A load-carrying leg frame ends in a stirrup under each boot, and its smooth plastic sole needs grip. Design what goes between that sole and the ground.

The sole's flat underside measures 100.5 mm across the foot and 62 mm fore and aft. Take the outer edge, away from the other foot, as datum. The first 13 mm from there is a ledge that carries the frame's leg, with up to 1,000 N on it. The rest lies under the boot just ahead of its heel.

The wearer walks on rock, wet grass and mud, and any added height is felt as a step under the foot. The part must not peel off at the edges. One frame has two, so 200 a year, and it should fit left and right alike.

Grip and little height call for a thin rubber sheet. I use 2 mm, die-cut and bonded all over to the sole.

The outline follows the sole's flat area, 100.5 × 62 mm. Its corners are rounded by 3 and 4 mm, because sharp ones peel first.

Three slots of 8 × 68 mm run across the foot at a pitch of 15 mm. They leave two bars 7 mm wide between them and 12 mm of rubber at the front and rear, and 5.5 mm along the inner edge ties these together there.

A walking foot slips mostly forward or back, and the slots' long edges bite against that, with 3 × 68 = 204 mm. Five slots of 8 × 48 mm that ran fore and aft would offer only their ends there, 5 × 8 = 40 mm of edge, and fall short on wet grass and mud. Against a sideways slip my slots in turn have only their ends, 3 × 8 = 24 mm. I accept that, since the foot slips less that way.

The slots stop 27 mm short of the outer edge, so the rubber is whole under the loaded ledge. There 1,000 N on 13 × 62 mm is 1.2 MPa. About 4,600 mm² of bonded area remains.

The shape is the same front to back, so one cut serves both feet when it is turned round.

The model, in build123d:

```python
"""Tread, drawn for the right foot. The origin is the centre of the ankle joint, 83 above the ground, with x outward and y forward; the sole's outer edge, the brief's datum, is at x = 2.5."""

from build123d import *

ANKLE_Z = 83
BRACKET_X = -10.5
STIRRUP_W = 91
OUTER_WALL = 3.5
STIRRUP_CORNERS = (3, 7)
TREAD = 2
SOLE_HALF = 31
LEDGE = (13, 5)


def outline(corners, plane=Plane.XY):
    """A face through corners (a, b) or (a, b, radius)."""
    face = Face(Wire.make_polygon([c[:2] for c in corners]))
    for c in corners:
        if len(c) > 2 and c[2]:
            face = face.fillet_2d(c[2], [face.vertices().sort_by_distance((*c[:2], 0))[0]])
    return plane * (face if face.normal_at().Z > 0 else -face)


def above_and_below(half):
    return [*half, *[(c[0], -c[1], *c[2:]) for c in half[::-1]]]


SIDES = (1, -1)
STIRRUP_X = BRACKET_X - OUTER_WALL - STIRRUP_W / 2
STIRRUP_FACES = [STIRRUP_X + side * STIRRUP_W / 2 for side in SIDES]

outer, inner = BRACKET_X + LEDGE[0], STIRRUP_FACES[1] + STIRRUP_CORNERS[1]
with BuildPart() as tread:  # bonded all over to the stirrup's sole and ledge
    with BuildSketch(Plane.XY.offset(-ANKLE_Z)):
        add(outline(above_and_below([(inner, SOLE_HALF, 3), (outer, SOLE_HALF, 4)])))
        with Locations((STIRRUP_X + 1, 0)), GridLocations(1, 15, 1, 3):  # slots across the foot, which slips mostly forward or back
            RectangleRounded(68, 8, 2, mode=Mode.SUBTRACT)
    extrude(amount=TREAD)

result = tread.part
```
